- Small ornament for the ball head of a period-style tap. Each tap has one on top and one at the rear, so 40,000 a year.
- The head is a 32 mm brass ball with a flat for each finial, 14.5 mm from its centre and 13.5 mm across.
- In each flat is a 10.5 mm hole. The rear one is blind and 5.5 mm deep. The top one opens into the waterway, where a plastic pipe is fitted later; under the hole it stays 11 mm below the flat.
- The top finial must close its hole for good against 4 bar, about 35 N, with water up to 80 °C.
- It is polished and plated together with the head.

The top position sets the duty, and one shape serves both.

I turn it from brass CW617N bar and silver braze it in, which seals and holds in one step. The spigot is 10.4 mm, which leaves the filler 0.1 mm on the diameter. It is 5 mm long: short enough for the blind hole, and it ends 6 mm above the pipe. The lap is about 163 mm², so 35 N is only 0.2 MPa.

Above the flat, a bead 14 mm across and 3 mm high overhangs the flat's edge, so the machined rim hardly shows. A 9 mm neck carries a 14 mm ball, and the whole stands 17 mm high. The creases have 0.8 mm radii, because a sharp corner there would hold polish and plate poorly.

The part in CadQuery (millimetres):

```python
"""Head finial."""

from math import sqrt
import cadquery as cq

BRAZE_GAP = 0.1
CREASE = 0.8  # radius in the creases between balls and beads
COLUMN_BORE = 10.5
FINIAL_BALL_D, FINIAL_BALL_Z, FINIAL_SPIGOT_L = 14, 10, 5
FINIAL_BEAD = [(7, 0, 1), (7, 3, 1.5), (4.5, 3, CREASE)]  # r, z, corner radius

spigot = (COLUMN_BORE - BRAZE_GAP) / 2
ball = FINIAL_BALL_D / 2
(bead, bottom, r_bottom), (_, top, r_top), (neck, _, _) = FINIAL_BEAD

# centre of the crease between neck and ball, and where it meets the ball
crease_x = neck + CREASE
crease_z = FINIAL_BALL_Z - sqrt((ball + CREASE) ** 2 - crease_x**2)
k = ball / (ball + CREASE)
ball_start = (crease_x * k, FINIAL_BALL_Z + (crease_z - FINIAL_BALL_Z) * k)

# A half section, closed along the axis and revolved about z
result = (
    cq.Workplane("XZ")
    .moveTo(0, -FINIAL_SPIGOT_L)
    .lineTo(spigot, -FINIAL_SPIGOT_L)
    .lineTo(spigot, bottom)
    .lineTo(bead - r_bottom, bottom)
    .tangentArcPoint((bead, bottom + r_bottom), relative=False)
    .lineTo(bead, top - r_top)
    .tangentArcPoint((bead - r_top, top), relative=False)
    .lineTo(neck + CREASE, top)
    .tangentArcPoint((neck, top + CREASE), relative=False)
    .lineTo(neck, crease_z)
    .tangentArcPoint(ball_start, relative=False)
    .threePointArc((ball, FINIAL_BALL_Z), (0, FINIAL_BALL_Z + ball))
    .close()
    .revolve(360, (0, 0), (0, 1))
)
```
